- This is the upper floor of a quadcopter's body. It closes four arm hinges from above and carries the electronics.
- Positions in mm from the centre, x across and y along, repeated in all four quadrants.
- M3 screws into posts below: (31.1, 31.1), (35.2, 52.4), (10, 73), and into leg mounts at (60, 19.1).
- M3 spacers of a shelf above: (25, 14).
- Canopy, M2.5 from below: (21.8, 58). Arm clips, 2.2 mm screws: (47, 63.3), (42.1, 68.2).
- Flight controller on a 34 × 48 pad at the centre; radio, 26 × 46, at x = +44 only.
- Signal leads rise at (0, ±40) in grommets for a 12 mm hole and 2 mm panel.
- Warm speed controllers, 16 × 34, lie below at (9, 49) and need air.
- Each arm lifts 16.5 N, 281 mm outside its pivot at (31.1, 31.1).
- Yearly need: 100.

The grommets ask for a 2 mm panel, and 2 mm phenolic laminate also suits the screws and the arms' loads. It is routed, so every hole is placed in one setting.

The outline is 128 × 158 mm. It reaches just past the leg-mount screws at x = 60 and tapers to 86 mm at the ends, beyond the arm clips.

The middle stays solid under the flight controller's pad. Two 12 mm holes pass the signal leads just beyond it. Further out, a 26 × 12 slot at each end lies over the outer ends of the speed controllers and lets their warm air rise; it keeps clear of the canopy screws and spacers. On the side away from the radio nothing is mounted, so an 18 × 44 opening saves mass there.

Screw holes are 3.2, 2.7 and 2.4 mm, which leaves play for the posts and printed clips to find their places.

CAD program (CadQuery, mm):

```python
"""Top plate."""

import math
import cadquery as cq

PLATE_T = 2
PLATE_CORNERS = [(43, 79), (64, 51)]  # one quarter of the outline
POST_AT = (10, 73)
PIVOT_D = 4.8
SIGNAL_HOLE_Y, SIGNAL_HOLE_D = 40, 12
M2_CLEAR, M25_CLEAR, M3_CLEAR = 2.4, 2.7, 3.2
CLIP_SCREWS = (11.5, 18.5)
ARMS = [(225, 1, 139), (315, -1, 35), (45, 1, 140), (135, -1, 44)]
TUBE_D = 16
ARM_PIVOT_R, ARM_FOLD = 44, 45
KNUCKLE_W = 19.5
ARM_STOP_AT = 18  # from the pivot
ARM_CLIP_AT = 34  # the clip steadies the spread arm within the play of its lock
LEG_X = 58.5
ROD_D = 10
WING_X = (-2.5, 11)
PILLAR = 8
WING_Y = ARM_PIVOT_R * math.sin(math.radians(ARM_FOLD)) - TUBE_D / 2  # the folded arm rests here
PILLAR_AT = (WING_X[0] + PILLAR / 2, WING_Y - PILLAR / 2)
RAIL_X = 30
BOARD = (37, 146)
SHELF_AT = (25, 14)
RADIO_X = 44
CANOPY_POST = ((BOARD[0] / 2 + RAIL_X - ROD_D / 2) / 2, 58)  # its screws rise midway between board and rail, with 1 to spare all round


def four(x, y):
    return [(x, y), (-x, y), (-x, -y), (x, -y)]


def turned(x, y, angle):
    c, s = math.cos(math.radians(angle)), math.sin(math.radians(angle))
    return (x * c - y * s, x * s + y * c)


def mirrored(quarter):
    """A whole outline from its corners in the first quadrant, which run from the y axis toward the x axis."""
    half = quarter + [(x, -y) for x, y in reversed(quarter)]
    return (half + [(-x, y) for x, y in reversed(half)])[::-1]


ARM_PIVOTS = [turned(ARM_PIVOT_R, 0, bearing) for bearing, _, _ in ARMS]
ARM_STOPS = [turned(ARM_PIVOT_R + ARM_STOP_AT, sense * (KNUCKLE_W + PIVOT_D) / 2, bearing) for bearing, sense, _ in ARMS]
ARM_CLIP_SCREWS = [turned(ARM_PIVOT_R + ARM_CLIP_AT, sense * back, bearing) for bearing, sense, _ in ARMS for back in CLIP_SCREWS]
PILLAR_SCREWS = four(LEG_X + PILLAR_AT[0], PILLAR_AT[1])
POSTS = ARM_PIVOTS + ARM_STOPS + four(*POST_AT)

radio_window = (
    cq.Workplane("XY")
    .box(18, 44, PLATE_T, centered=(True, True, False))
    .edges("|Z")
    .fillet(5)
    .translate((-RADIO_X, 0, 0))
)

plate = (
    cq.Workplane("XY")
    .polyline(mirrored(PLATE_CORNERS))
    .close()
    .extrude(PLATE_T)
    .edges("|Z")
    .fillet(4)
    .cut(radio_window)
    .faces(">Z")
    .workplane(origin=(0, 0, 0))
    .pushPoints([(0, SIGNAL_HOLE_Y), (0, -SIGNAL_HOLE_Y)])
    .hole(SIGNAL_HOLE_D)
    .pushPoints([(0, CANOPY_POST[1] + 2), (0, -CANOPY_POST[1] - 2)])  # air for the speed controllers
    .slot2D(26, 12)
    .cutThruAll()
)
for places, d in ((POSTS + PILLAR_SCREWS + four(*SHELF_AT), M3_CLEAR), (four(*CANOPY_POST), M25_CLEAR), (ARM_CLIP_SCREWS, M2_CLEAR)):
    plate = plate.pushPoints(places).hole(d)

result = plate
```
